At the front of an air cylinder, a rod cover holds a lip seal in an open pocket. This part closes the pocket and passes the cover's load on to a retaining ring. Datum: the cover's outer face.

- Pocket: 12 mm bore, 4.2 mm deep, for a seal 3 mm long that must stay in place but not be pinched.
- Retaining ring: DIN 472 for an 18 mm bore, with its inner face 2 mm outside the datum. The ring touches only the outer rim. The cover can be pushed 0.2 mm deeper while the ring springs in.
- The part slips into the 18 mm bore by hand.
- A 7.95 mm rod slides through and may not touch it; the rod has 0.05 mm of play in its 8 mm bearing.
- Load: 550 N outward, when the piston stops against the cover.
- Damp air is possible. 6,000 a year.

The retaining ring alone leaves the middle of the bore open, so a solid washer has to bridge from ring to seal. I turn it from C360 brass, which cuts quickly, and have it nickel plated against damp. The plating lines the hole too and is harder than brass, so it could score the rod if they ever met; the hole's clearance has to keep them apart.

The disc is 17.9 mm across and 2 mm thick, which fills the space between cover and ring. It backs the cover's face all round, so the 550 N passes to the ring near the rim.

A spigot, 11.95 mm across and 1 mm high, enters the pocket. It centres the part on the cover and shortens the pocket to 3.2 mm, so the 3 mm seal is kept in place with 0.2 mm to spare. The 8.2 mm hole clears the centred rod by 0.12 mm on each side, more than the plays use up. Disc, spigot and hole come from one chucking.

CAD program (CadQuery, mm):

```python
"""Seal support. Origin: the face on the retaining ring; +z points into the pocket, and the cover's outer face is at z = 2."""

import cadquery as cq

FIT = 0.05  # play of running and locating fits, taken off the shaft
COATED_FIT = 0.1  # the same for the disc in the 18 mm bore, where both faces are coated
EDGE = 0.3  # broken edges
MOUTH = 0.2  # chamfer at plain holes
MOUTH_D = 18
PILOT = 1  # depth of locating spigots
SUPPORT_T, SUPPORT_BORE = 2, 8.2
GLAND_D = 12

support = (
    cq.Workplane("XY")
    .circle((MOUTH_D - COATED_FIT) / 2)
    .extrude(SUPPORT_T)
    .faces(">Z")
    .workplane()
    .circle((GLAND_D - FIT) / 2)
    .extrude(PILOT)
    .faces(">Z")
    .edges()
    .chamfer(EDGE)
    .faces(">Z")
    .workplane()
    .hole(SUPPORT_BORE)
    .faces(">Z")
    .edges(cq.selectors.RadiusNthSelector(0))
    .chamfer(MOUTH)
)

result = support
```
